Two robot cables, 16 and 12 mm thick, leave the turret of a hanging arm on its vertical axis, 349 mm below the mounting face, and must be led to the shoulder axis, which is horizontal, 150 mm out and 565 mm down. All positions count from the vertical axis at the mounting face, with z along the shoulder axis. The upper arm swings past at up to z = 166. The carrier hangs from a flat pad that faces down at a depth of 350 mm, from 92 to 8 mm behind the axis and out to z = 158. It holds a cable clamp of 24 × 54 mm with two M5 screws 42 mm apart, beyond which the cables twist 113° each way. Plugs of 32 and 26 mm must pass, the second beside the 16 mm cable. A cover will be made to suit. Dust and spray; 40 a year.

The way from pad to shoulder slants and steps outward past the arm, which would take many bends and welds in sheet. One aluminium casting does it, in A356 from a sand mould. I shape it as an open trough with 8 mm walls and floor, so it draws without a core.

The floor's back lies at z = 200, 34 mm clear of the arm. Round the shoulder axis a hub reaches back to z = 168, still 2 mm clear, and leads the twisting cables through a 70 mm bore. The inlet is 52 mm, or 46 inside its rubber bush; the second plug beside the first cable needs 16 + 26 = 42.

A foot reaches back under the pad and takes four M8 screws at z = 122 and 144. The clamp gets a milled seat just before the hub, so the twist starts there. The rim is milled flat at z = 266, with four M5 threads for the cover.

The model, in CadQuery:

```python
"""Cable guide."""

import math
import cadquery as cq


class Bolts:
    def __init__(self, d, length, grip, spots):
        self.d = d
        self.length = length
        self.grip = grip  # from the joint face to the head
        self.spots = spots


def polar(radius, angle):
    return radius * math.cos(math.radians(angle)), radius * math.sin(math.radians(angle))


SHOULDER = (150, -565)
DRAFT, STOCK, DRILL_POINT = 1.2, 3, 140
PITCH = {5: 0.8}
TAP_DRILL = {5: 4.2}
CLEARANCE = {8: 9}
COUNTERBORE = {8: 15}
HARNESS_CLAMP = (24, 54)
SADDLE_HEIGHT = 44
HARNESS_CLAMP_BOLTS = Bolts(5, 60, SADDLE_HEIGHT + 6, ((0, -21), (0, 21)))
GUIDE_PLAN = ((-88, -348, 14), (-88, -392, 14), (-71, -426, -20), (1, -500, -20), (40, -518, 20), (*SHOULDER, 67), (-22, -348, 14))
GUIDE_TOP, GUIDE_BACK, GUIDE_RIM, GUIDE_WALL, GUIDE_HUB, GUIDE_HUB_END, GUIDE_BORE = -336, 200, 266, 8, 132, 168, 70
GUIDE_INLET, GUIDE_INLET_AT, GUIDE_FOOT_FACE = 52, (-21, -388), -350
GUIDE_CLAMP_AT = (92, -505, 212)
GUIDE_CLAMP_ANGLE = -46
GUIDE_FOOT, GUIDE_FOOT_AT, GUIDE_FOOT_END = (84, 17, 4), (-50, -353.5), 108
GUIDE_BOLTS = Bolts(8, 25, 8, ((-80, 122), (-80, 144), (-20, 122), (-20, 144)))
GUIDE_COVER_BOLTS = Bolts(5, 16, 5, ((-88, -348), (62, -423), (38, -519), (184, -605)))
GUIDE_PARTING, GUIDE_FLOOR = GUIDE_BACK + 5, GUIDE_BACK + GUIDE_WALL
GUIDE_CLAMP_FACE = cq.Plane(GUIDE_CLAMP_AT, xDir=(*polar(1, GUIDE_CLAMP_ANGLE), 0), normal=(0, 0, 1))


def band(circles, inset=0):
    """The outline of a band laid counter-clockwise round circles (x, y, radius); it passes inside those of negative radius."""
    circles, normals = [(x, y, r - inset) for x, y, r in circles], []
    for (x0, y0, r0), (x1, y1, r1) in zip(circles, circles[1:] + circles[:1]):
        normals.append(math.degrees(math.atan2(y1 - y0, x1 - x0) - math.acos((r0 - r1) / math.hypot(x1 - x0, y1 - y0))))
    outline = cq.Workplane("XY")
    for k, (x, y, radius) in enumerate(circles):
        turn = (normals[k] - normals[k - 1]) % math.copysign(360, radius)
        arms = [polar(radius, normals[k - 1] + turn * share) for share in (0, 0.5, 1)]
        start, middle, end = [(x + dx, y + dy) for dx, dy in arms]
        outline = outline.lineTo(*start) if k else outline.moveTo(*start)
        outline = outline.threePointArc(middle, end)
    return outline.close()


def centred(width, height, radius):
    return cq.Sketch().rect(width, height).vertices().fillet(radius)


def drafted(outline, parting, end, edge):
    """A cast lump: the outline at the parting, drawn in toward the end, with rounded end edges."""
    lump = outline.extrude(abs(end - parting), taper=DRAFT)
    if edge:
        lump = lump.faces(">Z").edges().fillet(edge)
    if end < parting:
        lump = lump.mirror("XY")
    return lump.translate((0, 0, parting))


def tap_depth(bolts, through=0):
    return math.ceil(max(bolts.length - bolts.grip, through + 0.5) + 2 * PITCH[bolts.d])


def tapped_hole(d, depth):
    """A blind tapped hole below the origin, with the drill that goes ahead of the tap."""
    r, core, deep = d / 2, TAP_DRILL[d] / 2, depth + 2 * PITCH[d]
    tip = deep + core / math.tan(math.radians(DRILL_POINT / 2))
    return (
        cq.Workplane("XZ")
        .polyline([(0, 0), (r, 0), (r, -depth), (core, -depth), (core, -deep), (0, -tip)])
        .close()
        .revolve(360, (0, 0, 0), (0, 1, 0))
        .val()
    )


def guide_trough():
    top = GUIDE_RIM + STOCK + 1
    clamp_pad = (
        cq.Workplane(GUIDE_CLAMP_FACE)
        .workplane(offset=GUIDE_BACK - GUIDE_CLAMP_AT[2])
        .placeSketch(centred(HARNESS_CLAMP[0] + 4, HARNESS_CLAMP[1] + 4, 6))
        .extrude(GUIDE_CLAMP_AT[2] + STOCK - GUIDE_BACK, taper=DRAFT)
    )
    trough = drafted(band(GUIDE_PLAN, GUIDE_WALL), top, GUIDE_FLOOR, 3).cut(clamp_pad)
    for spot in GUIDE_COVER_BOLTS.spots:
        trough = trough.cut(drafted(cq.Workplane("XY").moveTo(*spot).circle(15), GUIDE_BACK, top + 1, 0))
    return trough


def guide_skin():
    hub = cq.Workplane("XY").moveTo(*SHOULDER).circle(GUIDE_HUB / 2)
    foot = cq.Workplane("XY", origin=(*GUIDE_FOOT_AT, 0)).placeSketch(centred(*GUIDE_FOOT))
    return (
        drafted(band(GUIDE_PLAN), GUIDE_PARTING, GUIDE_BACK, 2.5)
        .union(drafted(band(GUIDE_PLAN), GUIDE_PARTING, GUIDE_RIM, 0))
        .union(drafted(hub, GUIDE_PARTING, GUIDE_HUB_END, 6))
        .union(drafted(foot, GUIDE_PARTING, GUIDE_FOOT_END, 1.5))
        .cut(guide_trough())
    )


piece = guide_skin()

# Shoulder bore and cable inlet
piece = (
    piece.copyWorkplane(cq.Workplane("XY", origin=(*SHOULDER, GUIDE_FLOOR)))
    .hole(GUIDE_BORE, GUIDE_FLOOR - GUIDE_HUB_END + 1)
    .copyWorkplane(cq.Workplane("XY", origin=(*GUIDE_INLET_AT, GUIDE_FLOOR + 4)))
    .hole(GUIDE_INLET, GUIDE_WALL + 5)
)

# Seat of the harness clamp
piece = (
    piece.copyWorkplane(cq.Workplane(GUIDE_CLAMP_FACE))
    .placeSketch(centred(HARNESS_CLAMP[0] + 14, HARNESS_CLAMP[1] + 14, 11))
    .cutBlind(STOCK + 1)
    .copyWorkplane(cq.Workplane(GUIDE_CLAMP_FACE))
    .pushPoints(HARNESS_CLAMP_BOLTS.spots)
    .hole(HARNESS_CLAMP_BOLTS.d, tap_depth(HARNESS_CLAMP_BOLTS, GUIDE_CLAMP_AT[2] - GUIDE_BACK))
)

# Machined top edge and foot face
piece = piece.cut(
    cq.Workplane("XY").box(106, 7, 74, centered=False).translate((-106, GUIDE_TOP, GUIDE_BACK - 4))
).cut(
    cq.Workplane("XY").box(100, 7, 96, centered=False).translate((-100, GUIDE_FOOT_FACE, 100))
)

# Cover bolts
cover_hole = tapped_hole(GUIDE_COVER_BOLTS.d, tap_depth(GUIDE_COVER_BOLTS))
piece = (
    piece.copyWorkplane(cq.Workplane("XY", origin=(0, 0, GUIDE_RIM)))
    .pushPoints(GUIDE_COVER_BOLTS.spots)
    .cutEach(lambda loc: cover_hole.moved(loc), True)
)

# Foot bolts, with counterbores 5 deep
piece = (
    piece.copyWorkplane(cq.Workplane("XZ", origin=(0, GUIDE_FOOT_FACE - GUIDE_BOLTS.grip - 5, 0)))
    .pushPoints(GUIDE_BOLTS.spots)
    .cboreHole(CLEARANCE[GUIDE_BOLTS.d], COUNTERBORE[GUIDE_BOLTS.d], 5, GUIDE_BOLTS.grip + 6)
)

result = piece
```
